A gear motor's first pinion sits on the end of the motor shaft. When the motor is fitted, the pinion slides endwise into mesh with a wheel already in the gearbox.

- Wheel: 72 teeth, normal module 1, pressure angle 20°, 20° left-hand helix, shift -0.5, 12 mm wide, axis 49.484 mm away. Its middle is 9 mm from the shoulder on the motor shaft.
- Shaft: 12.02 mm seat with a slip-fit pilot at the free end, 4 x 4 x 14 key standing 1.5 mm proud. The rounded corner at the shoulder's foot rises 0.8 mm above the seat. A circlip faces the shoulder 18.1 mm away.
- Torque 5.1 Nm continuous, 11 Nm at peaks, both ways, at 1,400 rpm.
- Splash-oiled; teeth stay as hardened.
- 3,000 a year.

Twenty-one teeth fill the centre distance, with a right-hand helix and a shift of +0.5. The shift thickens the tooth roots and moves them outwards. That matters here, because a 12 mm bore with its keyway leaves only 2.4 mm of steel between the keyway's corners and the teeth, slightly more than a tooth's height.

At 11 Nm the tooth force is 11/0.0112 = 980 N. The pinion turns 3.4 times for each turn of its wheel, so its flanks wear first. It is made of 16MnCr5, hobbed, broached and carburised, with the bore ground to 12 mm for a light press fit.

Its 18 mm length fills the seat with 0.1 mm of play at the circlip, and overlaps the wheel by 3 mm at each end, so small errors along the shaft don't shorten the contact. Chamfers of 0.5 mm on the tooth tips at both ends help the teeth to enter as the motor is slid on.

The part in build123d (millimetres):

```python
"""Motor pinion, about Z. z = 0 is the middle of its width; the shaft's shoulder lies at z = 9."""

from math import acos, atan, cos, degrees, pi, radians, sin, tan
from build123d import *

EDGE = 0.5
CORNER = 0.8
MOTOR_PINION = dict(module=1, teeth=21, shift=0.5, helix=20, width=18)
PRESSURE_ANGLE, BACKLASH = 20, 0.08  # backlash: taken off each tooth


def pitch_radius(gear):
    return gear["module"] * gear["teeth"] / cos(radians(gear["helix"])) / 2


def tip_radius(gear):
    return pitch_radius(gear) + gear["module"] * (1 + gear["shift"])


CLIP12 = (12, 11.5, 1, 1.7)
KEY4 = (4, 4, 14, 2.5, 1.8)


def polar(radius, angle):
    return radius * cos(angle), radius * sin(angle)


def turned(profile, radius=0):
    """The solid of a closed profile of (radius, z) about Z."""
    with BuildPart(mode=Mode.PRIVATE) as part:
        with BuildSketch(Plane.XZ) as sketch:
            Polygon(*profile, align=None)
            if radius:
                fillet(sketch.vertices().filter_by(lambda v: v.X > 0), radius)
        revolve(axis=Axis.Z)
    return part.part


def hub_keyway(bore, key):
    return Pos(0, -key[0] / 2, -50) * Solid.make_box(bore / 2 + key[4], key[0], 100)


def helical_teeth(gear):
    """An involute helical gear about z = 0, where a tooth points along +X."""
    module, teeth, helix = gear["module"], gear["teeth"], radians(gear["helix"])
    pitch, tip = pitch_radius(gear), tip_radius(gear)
    root, pressure = tip - 2.25 * module, atan(tan(radians(PRESSURE_ANGLE)) / cos(helix))
    base = pitch * cos(pressure)
    at_pitch = (pi / 2 + 2 * gear["shift"] * tan(radians(PRESSURE_ANGLE))) / teeth - BACKLASH / 2 / pitch

    def half_tooth(r):
        roll = acos(min(base / r, 1))
        return at_pitch + tan(pressure) - pressure - tan(roll) + roll

    low = root + 0.3 * module
    flank = [(root, half_tooth(low) + 0.22 * module / root)] + [(r, half_tooth(r)) for r in (low + (tip - low) * k / 4 for k in range(5))]
    twist = gear["width"] * tan(helix) / pitch
    with BuildLine(mode=Mode.PRIVATE) as tooth:
        rising = Spline([polar(r, -a) for r, a in flank])
        falling = Spline([polar(r, a) for r, a in flank])
        ThreePointArc(rising @ 1, (tip, 0), falling @ 1)
        Line(falling @ 0, polar(root, 2 * pi / teeth - flank[0][1]))
    edges = [edge.rotate(Axis.Z, 360 * k / teeth - degrees(twist) / 2) for k in range(teeth) for edge in tooth.edges()]
    face = Pos(0, 0, -gear["width"] / 2) * Face(Wire(edges))
    return Solid.extrude_linear_with_rotation(face, (0, 0, -gear["width"] / 2), (0, 0, gear["width"]), degrees(twist))


def tip_chamfers(gear):
    """What the chamfers take from both ends of a pinion's teeth."""
    tip, half = tip_radius(gear), gear["width"] / 2
    return [turned([(tip - 2 * EDGE, way * (half + EDGE)), (tip + EDGE, way * (half + EDGE)), (tip + EDGE, way * (half - 2 * EDGE))]) for way in (-1, 1)]


def keyed_bore(bore, key, start, end):
    """A hub's bore with its two chamfers, and its keyway."""
    r = bore / 2
    return [turned([(0, start), (r + CORNER, start), (r, start + CORNER), (r, end - CORNER), (r + CORNER, end), (0, end)]), hub_keyway(bore, key)]


half = MOTOR_PINION["width"] / 2
with BuildPart() as part:
    add(helical_teeth(MOTOR_PINION))
    add(tip_chamfers(MOTOR_PINION) + keyed_bore(CLIP12[0], KEY4, -half, half), mode=Mode.SUBTRACT)

result = part.part
```
